Above a withdrawable breaker's frame the cubicle's opening would expose the high-voltage compartment. This part closes it. x from the centreline, y back from the truck's front face, z up.
- Cover at least x ±310, from the roof at z 485 to z 620; stay inside x ±325 and z 640.
- The roof is 574 wide and has M5 weld nuts at x ±85 and ±255, y 90.
- A conduit elbow on the roof reaches back to y 67.5. Insulated poles begin at y 260; stay in front of y 120.
- Side baffles lie against its front at y 68, each held by an M5 bolt at x ±301, z 501.
- A light sheet bracket is spot welded to its front.
- Indoors; handled when the breaker is withdrawn. 1,500 a year.

The job is to cover an area and stay flat, so a sheet folded to a channel does it: 2 mm DC01, laser cut with two bends. The web stands at y 68, behind the elbow and against the baffles. It is 638 wide and reaches z 632.

Both flanges run back to y 105. The upper one stiffens the long free edge; the lower one is the foot, with four 5.5 mm holes over the roof's nuts. The channel opens to the rear, so a spanner reaches the bolts between the flanges. At y 105 it remains 155 mm in front of the poles.

The foot runs the web's full 638, 32 mm past the roof at each end. Were it only as wide as the roof, 574, the web beside it would start at z 490, 5 mm short of the roof, and the baffles in front would cover these notches but for a slit of 8 x 2 mm at each end; cover is asked for from the roof up. The foot so crosses the welds at the roof's ends: the frame's designer is asked to have them flush with the roof from y 68 to y 105. Holes at x ±301 take the baffles' bolts. Edges are broken by 0.3, since people hold the shield by its rim, and it is powder coated after the bracket is welded on. Coated all over, it would have no sure path to earth, and it stands before high voltage: so the coat leaves the foot's upper face bare, 12 mm across, round the two outer holes, and toothed lock washers go under the bolts' heads there. The path runs on through these bolts into the roof's nuts, and the frame's designer is asked to keep the threads of these two free of paint.

The part in build123d (millimetres):

```python
"""Top shield."""

import math
from build123d import *

SIDES = (-1, 1)
CLEAR = {3: 3.4, 4: 4.5, 5: 5.5, 6: 6.6, 8: 9, 10: 11, 12: 13.5, 16: 17.5}
EDGE_BREAK = 0.3  # on pieces too large to tumble
ROOF_Z = 485
SHIELD_T, SHIELD_X, SHIELD_Y, SHIELD_TOP, SHIELD_BACK = 2, 319, 68, 632, 105
SHIELD_SCREWS = [(x, 90) for x in (-255, -85, 85, 255)]  # round the outer two the coat leaves the foot's upper face bare, 12 across, for earth
BAFFLE_BOLT = (301, 501)


def outline(points):
    """A closed outline through (u, v) or (u, v, corner radius); ("arc", (u, v)) bows the side that it stands in."""
    corners = []
    for k, point in enumerate(points):
        if point[0] == "arc":
            corners[-1][3] = Vector(*point[1])
            continue
        here = Vector(*point[:2])
        if len(point) < 3 or not point[2]:
            corners.append([here, None, here, None])
            continue
        a, b = [(Vector(*p[:2]) - here).normalized() for p in (points[k - 1], points[(k + 1) % len(points)])]
        half = math.acos(a.dot(b)) / 2
        leg = point[2] / math.tan(half)
        corners.append([here + a * leg, here + (a + b).normalized() * point[2] * (1 / math.sin(half) - 1), here + b * leg, None])
    with BuildSketch(mode=Mode.PRIVATE) as sketch:
        with BuildLine():
            for (start, middle, end, bow), following in zip(corners, corners[1:] + corners[:1]):
                if middle is not None:
                    ThreePointArc(start, middle, end)
                if bow is not None:
                    ThreePointArc(end, bow, following[0])
                elif (following[0] - end).length > 1e-6:
                    Line(end, following[0])
        make_face()
    return sketch.sketch


def folded(points, thick, radius=None):
    """The section of a sheet that is folded along this middle line; the inside radius is one thickness unless given."""
    radius, line = radius or thick, [Vector(*p) for p in points]
    ways = [(b - a).normalized() for a, b in zip(line, line[1:])]
    faces = {1: [], -1: []}
    for point, before, after in zip(line, ways[:1] + ways, ways + ways[-1:]):
        mitre = Vector(-before.Y - after.Y, before.X + after.X) / (1 + before.dot(after))
        bend = before.cross(after).Z
        for side in SIDES:
            corner = point + mitre * side * thick / 2
            faces[side].append((corner.X, corner.Y, 0 if abs(bend) < 1e-9 else radius if bend * side > 0 else radius + thick))
    return outline(faces[-1] + faces[1][::-1])


def cut_edges(sheet, thick, holes_over=25):
    """The edges that a hand meets on a folded sheet: its rim and its open holes. They are raw as it comes from the laser."""
    leaves = [face for face in sheet.faces().filter_by(GeomType.PLANE) if 2 * face.area > thick * face.outer_wire().length]
    bends = sheet.faces().filter_by(GeomType.CYLINDER).edges().filter_by(GeomType.LINE)
    return [edge for leaf in leaves for wire in leaf.wires() if wire.length > math.pi * holes_over for edge in wire.edges() if edge not in bends]


def circles(holes):
    """Circles from (centre, diameter)."""
    with BuildSketch(mode=Mode.PRIVATE) as sketch:
        for centre, diameter in holes:
            with Locations(centre):
                Circle(diameter / 2)
    return sketch.sketch


def each(centres, diameter):
    return [(centre, diameter) for centre in centres]


def at_x(x):
    """The (y, z) plane at x; it extrudes to the right."""
    return Plane.YZ.offset(x)


def at_y(y):
    """The (x, z) plane at y; it extrudes to the front."""
    return Plane.XZ.offset(-y)


def at_z(z):
    return Plane.XY.offset(z)


raw = False

h = SHIELD_T / 2
with BuildPart() as shield:
    extrude(at_x(0) * folded([(SHIELD_BACK, SHIELD_TOP - h), (SHIELD_Y + h, SHIELD_TOP - h), (SHIELD_Y + h, ROOF_Z + h), (SHIELD_BACK, ROOF_Z + h)], SHIELD_T), SHIELD_X, both=True)
    extrude(at_z(ROOF_Z) * circles(each(SHIELD_SCREWS, CLEAR[5])), SHIELD_T, mode=Mode.SUBTRACT)
    extrude(at_y(SHIELD_Y + SHIELD_T) * circles(each([(s * BAFFLE_BOLT[0], BAFFLE_BOLT[1]) for s in SIDES], CLEAR[5])), SHIELD_T, mode=Mode.SUBTRACT)
    if not raw:
        chamfer(cut_edges(shield, SHIELD_T), EDGE_BREAK)

result = shield.part
```
